- Closes a 50 mm vacuum-pump cylinder and carries its two valves. Two per pump, 40,000 a year.
- In mm from the cylinder axis.
- Head above: inlet chamber left, outlet chamber right. Silicone seal between, 1.5 wide and 1.95 high: a loop 66.8 × 57.8, a bar across the middle and an 8 mm eye at the centre. The head must fit one way round only.
- Sleeve below: 50 inside, 56 outside, sealed by a 50 × 2 O-ring.
- M5 clamping screws: 65 × 50 apart.
- Reeds: 0.1 steel, 17 from M3 screw to port; intake below, exhaust above. A 2 mm pip 5 behind each screw keys them.
- Piston: comes within 0.44 of the plate; only an 18 mm recess at its centre clears the 2.75 high intake fixing.
- Mean piston speed: 0.56 m/s. Trapped air spoils the vacuum.

The piston leaves room for a screw head only at its centre, so the intake reed is fixed there and its port lies 17 mm to the left. The exhaust screw and port both lie 15 mm to the right, under the outlet chamber.

Each port is 6.5 mm wide: 0.56 × 1,963 / 33.2 gives a mean air speed of 33 m/s. The exhaust port is trapped volume, 33.2 × 4.5 = 149 mm³, which speaks for a thin plate. The seals set the limit. Their grooves are 1.5 mm deep on each face and cross under the middle bar, so 4.5 mm of plate leaves 1.5 mm between them.

The O-ring is stretched onto its groove's inner wall, about 50.5 mm across, and stays in place as the plate is lowered. A dowel hole near one corner lets the head fit one way only.

The plate is die-cast in A380 with its grooves. Both faces are then machined and the reed seats lapped flat.

CAD program (FreeCAD, mm):

```python
"""Valve plate."""

import math
import FreeCAD as App
import Part
from FreeCAD import Vector

BLOCK_W, BLOCK_D, BLOCK_R = 77, 65, 6.5  # outline of head flange, valve plate and cylinder frame
SCREW_X, SCREW_Y = 32.5, 25
SCREWS = [(i * SCREW_X, j * SCREW_Y) for i, j in ((-1, -1), (1, -1), (1, 1), (-1, 1))]
M5_CLEAR = 5.5
STOCK = 0.5
CORE_DRAFT = 2.5
HEAD_X, HEAD_Y, SIDE_R, END_R, SCOOP_R = 35, 30.5, 150, 100, 6.3
PLATE_T, VALVE_D = 4.5, 6.5
REED_REACH = 17
EXHAUST_SCREW = (15, REED_REACH / 2)
VALVE_SCREWS = [(0, 0), EXHAUST_SCREW]
VALVE_PORTS = [(-REED_REACH, 0), (EXHAUST_SCREW[0], -REED_REACH / 2)]
PIP = 5
PIP_HOLE = 2.1
PIP_DEPTH = 1
PIP_SEATS = [(PIP, 0, 0), (EXHAUST_SCREW[0], EXHAUST_SCREW[1] + PIP, PLATE_T)]
DOWEL = (28.5, 29.3)
DOWEL_D = 2.5
DOWEL_FIT = 0.02
GROOVE_W = 2.75
GROOVE_DEPTH = 1.5
SEAL_INSET = 1.6
SEAL_EYE = 4
GROOVE_DRAFT = 5
RING_GROOVE_D, RING_GROOVE_W, RING_GROOVE_DEPTH = 53.2, 2.6, 1.5  # the O-ring is stretched onto its inner wall, and stays in


def block_outline(inset, z):
    """The block's rounded rectangle, as a wire at height z."""
    x, y, r = BLOCK_W / 2 - BLOCK_R, BLOCK_D / 2 - BLOCK_R, BLOCK_R - inset
    arcs = [
        Part.makeCircle(r, Vector(i * x, j * y, z), Vector(0, 0, 1), angle, angle + 90)
        for i, j, angle in ((1, 1, 0), (-1, 1, 90), (-1, -1, 180), (1, -1, 270))
    ]
    edges = []
    for n, arc in enumerate(arcs):
        before = arcs[n - 1]
        edges.append(Part.makeLine(before.valueAt(before.LastParameter), arc.valueAt(arc.FirstParameter)))
        edges.append(arc)
    return Part.Wire(edges)


def toward(start, end, distance):
    """The point at the distance from start, on the way to end."""
    return start + (end - start).normalize() * distance


def meeting(a, ra, b, rb):
    """The point at ra from a and rb from b, on the left of the way from a to b."""
    d = (b - a).Length
    way = (b - a).normalize()
    along = (ra**2 - rb**2 + d**2) / (2 * d)
    across = math.sqrt(ra**2 - along**2)
    return a + way * along + Vector(-way.y, way.x, 0) * across


def head_outline(inset, z):
    """The head's wall: four bowed sides, scooped out round the screws."""
    side, end = Vector(HEAD_X - SIDE_R, 0, 0), Vector(0, HEAD_Y - END_R, 0)
    screw = Vector(SCREW_X, SCREW_Y, 0)
    scoop = SCOOP_R + inset
    # centres of the two roundings beside a screw
    f1 = meeting(screw, SCOOP_R + 4, side, SIDE_R - 4)
    f2 = meeting(end, END_R - 4, screw, SCOOP_R + 4)
    p1 = toward(side, f1, SIDE_R - inset)
    p2 = toward(screw, f1, scoop)
    p3 = toward(screw, f2, scoop)
    p4 = toward(end, f2, END_R - inset)
    quarter = [
        p1,
        toward(f1, (p1 + p2) * 0.5, 4 - inset),
        p2,
        toward(screw, (p2 + p3) * 0.5, scoop),
        p3,
        toward(f2, (p3 + p4) * 0.5, 4 - inset),
        p4,
    ]
    # middles and ends of the arcs by turns, starting in the middle of the side at +X
    points = [Vector(HEAD_X - inset, 0, z)]
    points += [Vector(p.x, p.y, z) for p in quarter]
    points += [Vector(0, HEAD_Y - inset, z)]
    points += [Vector(-p.x, p.y, z) for p in reversed(quarter)]
    points += [Vector(inset - HEAD_X, 0, z)]
    points += [Vector(-p.x, -p.y, z) for p in quarter]
    points += [Vector(0, inset - HEAD_Y, z)]
    points += [Vector(p.x, -p.y, z) for p in reversed(quarter)]
    return Part.Wire([
        Part.Arc(points[n - 1], points[n], points[n + 1]).toShape()
        for n in range(0, len(points), 2)
    ])


def seal_groove():
    """The head seal's groove: a loop under the wall, a bar under the divider and an eye round the valve screw."""
    floor, top = PLATE_T - GROOVE_DEPTH, PLATE_T + STOCK
    depth = top - floor
    wide = GROOVE_W / 2
    narrow = wide - depth * math.tan(math.radians(GROOVE_DRAFT))

    loop = Part.makeLoft([head_outline(SEAL_INSET - narrow, floor), head_outline(SEAL_INSET - wide, top)], True, True)
    island = Part.makeLoft([head_outline(SEAL_INSET + narrow, floor), head_outline(SEAL_INSET + wide, top)], True, True)

    reach = HEAD_Y - SEAL_INSET
    section = Part.makePolygon([
        Vector(-narrow, -reach, floor),
        Vector(narrow, -reach, floor),
        Vector(wide, -reach, top),
        Vector(-wide, -reach, top),
        Vector(-narrow, -reach, floor),
    ])
    bar = Part.Face(section).extrude(Vector(0, 2 * reach, 0))

    eye = Part.makeCone(SEAL_EYE + narrow, SEAL_EYE + wide, depth, Vector(0, 0, floor))
    eye.rotate(Vector(0, 0, 0), Vector(0, 0, 1), 90)  # keeps the seam inside the bar
    core = Part.makeCone(SEAL_EYE - narrow, SEAL_EYE - wide, depth, Vector(0, 0, floor))

    groove = loop.cut(island.cut(bar).cut(eye)).cut(core).Solids[0]
    return groove.makeFillet(0.5, [e for e in groove.Edges if e.CenterOfMass.z < floor + 0.01])


def ring_groove():
    """The O-ring's groove, with a rounded floor."""
    inner, outer = (RING_GROOVE_D - RING_GROOVE_W) / 2, (RING_GROOVE_D + RING_GROOVE_W) / 2
    base, height = Vector(0, 0, -STOCK), RING_GROOVE_DEPTH + STOCK
    groove = Part.makeCone(outer + 0.1, outer, height, base).cut(Part.makeCone(inner - 0.1, inner, height, base))
    groove = groove.Solids[0]
    rims = [
        e for e in groove.Edges
        if isinstance(e.Curve, Part.Circle) and e.CenterOfMass.z > RING_GROOVE_DEPTH - 0.01
    ]
    return groove.makeFillet(0.5, rims)


def plate_casting():
    height = PLATE_T + 2 * STOCK
    inset = height * math.tan(math.radians(CORE_DRAFT))
    plate = Part.makeLoft([block_outline(0, -STOCK), block_outline(inset, PLATE_T + STOCK)], True, True)
    return plate.cut(seal_groove()).cut(ring_groove())


plate = plate_casting().common(Part.makeBox(2 * BLOCK_W, 2 * BLOCK_D, PLATE_T, Vector(-BLOCK_W, -BLOCK_D, 0)))
for places, d in ((SCREWS, M5_CLEAR), (VALVE_PORTS, VALVE_D), (VALVE_SCREWS, 3), ([DOWEL], DOWEL_D - DOWEL_FIT)):
    for x, y in places:
        plate = plate.cut(Part.makeCylinder(d / 2, PLATE_T + 2, Vector(x, y, -1)))
for x, y, z in PIP_SEATS:
    plate = plate.cut(Part.makeCylinder(PIP_HOLE / 2, 2 * PIP_DEPTH, Vector(x, y, z - PIP_DEPTH)))

result = plate
Part.show(result)
```
